Half of an arc chute that lets a fuse cutout break 50 A at 27 kV. A mirrored half closes it. Datum: the chute's rear edge, level with the middle of the bracket plate, in the plane where the halves meet; x forward, y up.

- A steel blade, 3 mm thick, moves in that plane. Its tip is released at about x 77, y -10, and whips forward on a 162 mm radius about x 145, y -157. It comes and goes through the front and underside, and may return a few millimetres to one side.
- The arc must be squeezed and cooled by the walls.
- Bracket plate between the halves: 3 mm thick, 65 mm high, 18 mm deep, with 5 mm rivets at x 9.5, y ±24.5.
- Each half houses a contact strip, 20 mm high, reaching to x 85. Behind it a 7 mm coil spring at x 67 needs a seat 10.5 mm from the plane.
- No more than 30 mm out from the plane.
- Sun and rain; 20,000 a year.

The walls have to quench the arc, so I choose acetal, which gives off cooling gas when an arc touches it. It must be a UV-stabilised grade, because plain acetal chalks and cracks in the sun. Injection moulding suits the volume, and the outer rim, ribs and boxes draft by 1.5° and nothing undercuts, so the mould needs no slides.

Each half is hollowed 2.5 mm deep. Together they make a 5 mm slot with 1 mm on either side of the blade. Toward the front corner the wall flares out by 25°, so a blade that returns off-centre is led in. The rim is left open at the front and underneath.

The wall is 2.5 mm thick, stiffened by a rim and crossed ribs about 1.7 mm wide at the foot and 2.5 mm high. A box 13 mm high houses the contact strip, and a peg inside it centres the spring.

At the rear the wall steps in to lie on the bracket plate, with a thicker flange for the two rivets. The top rim's inside is cut back from y 32.5 to y 32.8 as far as x 18, so the plate has 0.3 mm of play below it over its full depth. If the cut ended at x 9, the plate would touch the rim from there to x 18. Four ears, 4 mm thick, take small rivets round the rim.

CAD program (CadQuery, mm):

```python
"""Front shell."""

import math
import cadquery as cq

CHUTE_OUTLINE = [(0, 35, 4), (0, -40, 4), (92, -99, 30), (150, -116, 12), (168, -92, 20), (199, -87, 12), (231, -3, 30), (93, 35, 20)]
CHUTE_MOUTH = [(96, -80), (70, -130), (250, -130), (250, 30), (190, 30), (175, -10)]  # where the slot is open
WALL, SLOT, RIB_H, RIB_W, RIM_W, DRAFT = 2.5, 2.5, 3, 2, 2.2, 1.5
RIB_PITCH, RIB_SETS = 30, [(-46.5, 61.5, 5), (14, -53.5, 4)]  # angle, offset of the middle, count
CREASE, CREASE_ANGLE, FLARE, RIB_FLARE = (191, 5), -15, 25, 20
POCKET_FROM, POCKET_TO, POCKET_W, POCKET_H = 16, 89, 32, 13
EARS, EAR_R, EAR_T = [(66, 42, 0), (168, 22, -16), (35, -69, 147), (78, -97, 147)], 5.5, 4  # place and direction
CHUTE_RIVETS = [(9.5, 24.5), (9.5, -24.5)]
CHUTE_HOLE, SMALL_HOLE, CHUTE_GRIP = 5.2, 3.2, 9
BRACKET_T = 3
TONGUE_L, TONGUE_W = 18, 65  # between the shells
ARC_SPRING_X = 67


def outline(corners):
    """A polygon with rounded corners."""
    points = [cq.Vector(*corner[:2]) for corner in corners]
    face = cq.Face.makeFromWires(cq.Wire.makePolygon(points, close=True))
    for x, y, radius in (corner for corner in corners if len(corner) == 3):
        place = cq.Vector(x, y)
        nearest = min(face.Vertices(), key=lambda v: (v.Center() - place).Length)
        face = face.fillet2D(radius, [nearest])
    return cq.Workplane("XY").newObject([face.outerWire()]).toPending()


def below_flare(height, angle=FLARE):
    """All that lies under a level which rises beyond the crease of the chute's mouth."""
    rise = 60 * math.tan(math.radians(angle))
    return (
        cq.Workplane("XZ", origin=(*CREASE, 0))
        .polyline([(-250, 0), (60, 0), (60, height + rise), (0, height), (-250, height)])
        .close()
        .extrude(200, both=True)
        .rotate((*CREASE, 0), (*CREASE, 1), CREASE_ANGLE)
    )


def rear_step(level):
    """The wedge by which a face of the wall steps in to lie on the bracket."""
    low = level - SLOT + BRACKET_T / 2
    return (
        cq.Workplane("XZ")
        .polyline([(0, low), (TONGUE_L, low), (TONGUE_L + 6, level), (0, level)])
        .close()
        .extrude(80, both=True)
    )


def chute_envelope():
    return outline(CHUTE_OUTLINE).extrude(30, taper=DRAFT)


def pocket_block(start, length, width, height, radius):
    """A drafted block with rounded corners, centred between start and the pocket's end."""
    return (
        cq.Workplane("XY", origin=((start + POCKET_TO) / 2, 0, 0))
        .placeSketch(cq.Sketch().rect(length, width).vertices().fillet(radius))
        .extrude(height, taper=DRAFT)
    )


def chute_room():
    """The hollow of one shell: half the slot, the bracket's seat and the pocket of the arc contact."""
    room = (
        outline(CHUTE_OUTLINE).offset2D(-WALL).extrude(30)
        .union(cq.Workplane("XY").polyline(CHUTE_MOUTH).close().extrude(30))
        .intersect(below_flare(SLOT))
        .cut(rear_step(SLOT))
        .union(cq.Workplane("XY").box(2 * TONGUE_L, TONGUE_W + 0.6, BRACKET_T / 2, centered=(True, True, False)))  # half lies behind the edge
    )
    for start, height in ((0, SLOT + WALL + RIB_H), (POCKET_FROM, POCKET_H)):
        room = room.union(
            pocket_block(start, POCKET_TO - start - 2 * WALL, POCKET_W - 2 * WALL, height - WALL, 1)
        )
    # peg for the spring
    peg = cq.Solid.makeCone(2.3, 2.6, 2, pnt=cq.Vector(ARC_SPRING_X, 0, POCKET_H - WALL - 2))
    return room.cut(cq.Workplane(obj=peg)).intersect(chute_envelope())


face = SLOT + WALL

# the sunk field inside the rim
panel = (
    outline(CHUTE_OUTLINE).offset2D(-RIM_W).extrude(30)
    .cut(below_flare(face).cut(rear_step(face)))
    .cut(cq.Workplane("XY").box(2 * POCKET_FROM, 200, CHUTE_GRIP))  # leaves the flange for the rivets
)

# along the flange's edge
ribs = cq.Workplane("XY").center(POCKET_FROM, 0).rect(RIB_W, 200).extrude(face + 1, taper=DRAFT)
for angle, middle, count in RIB_SETS:
    ribs = ribs.union(
        cq.Workplane("XY")
        .transformed(rotate=(0, 0, angle))
        .center(0, middle)
        .rarray(1, RIB_PITCH, 1, count)
        .rect(600, RIB_W)
        .extrude(30, taper=DRAFT)
    )
ribs = ribs.intersect(below_flare(face + RIB_H - 0.5, RIB_FLARE))

shell = chute_envelope().intersect(below_flare(face + RIB_H)).cut(panel.cut(ribs))
for start, height in ((1, face + RIB_H), (POCKET_FROM, POCKET_H)):
    shell = shell.union(pocket_block(start, POCKET_TO - start, POCKET_W, height, 1.5))
for x, y, angle in EARS:
    shell = shell.union(
        outline([(-13.5, -8.5), (13.5, -8.5), (0, 9, EAR_R)])
        .extrude(EAR_T, taper=DRAFT)
        .rotate((0, 0, 0), (0, 0, 1), angle)
        .translate((x, y, 0))
    )
shell = (
    shell.cut(chute_room())
    .cut(cq.Workplane("XY").pushPoints([ear[:2] for ear in EARS]).circle(SMALL_HOLE / 2).extrude(30))
    .cut(cq.Workplane("XY").pushPoints(CHUTE_RIVETS).circle(CHUTE_HOLE / 2).extrude(30))
)

result = shell
```
